- A glowing ring on each flank of a floor robot, which shows people that it is working. On one flank a loudspeaker's sound passes through its middle.
- Datum: the ring's axis and its outer face, flush with the body.
- Body: 4 mm plastic cover with a 170.4 mm round hole; the ring is bonded into it.
- Grille: disc of 129.6 mm, 1 mm thick, fitted from behind and not to be pushed out from behind; at least 120 mm of it stays open.
- Circuit board: 170 mm outside, 126 mm bore, 1.6 mm thick, 12 mm behind the outer face. Three 3.2 mm holes on a 69.5 mm radius take 2.9 × 9.5 mm tapping screws.
- Its 24 LEDs stand on a 78 mm radius and need a space 8 mm wide and 4 mm deep.
- Wiping, detergent, knocks.
- 200 a year.

People should see a ring, not 24 points, so the part is both lens and housing: opal polycarbonate, which also stands knocks. At 200 a year it is routed from sheet, without a mould.

It is 170 mm outside, 124 mm in the bore and 12 mm thick, so its back meets the board. All cuts come from that back, in one set-up, and the visible face keeps the sheet's own surface.

- A groove 8 mm wide and 4 mm deep takes the LEDs. It leaves 8 mm of opal before them to blend lights that stand 20 mm apart; how evenly is to be tested.
- A 130 mm counterbore, 10.5 mm deep, leaves a lip of 1.5 mm at the front, against which the grille is bonded.
- Three 2.3 mm pilot holes, 9 mm deep, sit midway in the 9 mm of solid between counterbore and groove. The screws enter 7.9 mm, so they do not bottom.

The part in CadQuery (millimetres):

```python
"""Light ring. Opal polycarbonate, with its back on z = 0: the grille lies behind its lip, and the LEDs stand in its groove."""

import cadquery as cq

RING_D, RING_BORE = 170, 124
RING_T = 12
RING_LIP = 1.5
GRILLE_D = 130
RING_SCREW_R = 69.5
RING_PILOT = 9
LED_R = 78
LED_GROOVE = 8
LED_ROOM = 4
PILOT = 2.3  # for 2.9 mm tapping screws

result = (
    cq.Workplane("XY")
    .circle(RING_D / 2)
    .extrude(-RING_T)
    .faces(">Z")
    .workplane(origin=(0, 0, 0))
    .cboreHole(RING_BORE, GRILLE_D, RING_T - RING_LIP)
    .faces(">Z")
    .workplane(origin=(0, 0, 0))
    .circle(LED_R + LED_GROOVE / 2)
    .circle(LED_R - LED_GROOVE / 2)
    .cutBlind(-LED_ROOM)
    .faces(">Z")
    .workplane(origin=(0, 0, 0))
    .polarArray(RING_SCREW_R, 90, 360, 3)
    .hole(PILOT, RING_PILOT)
)
```
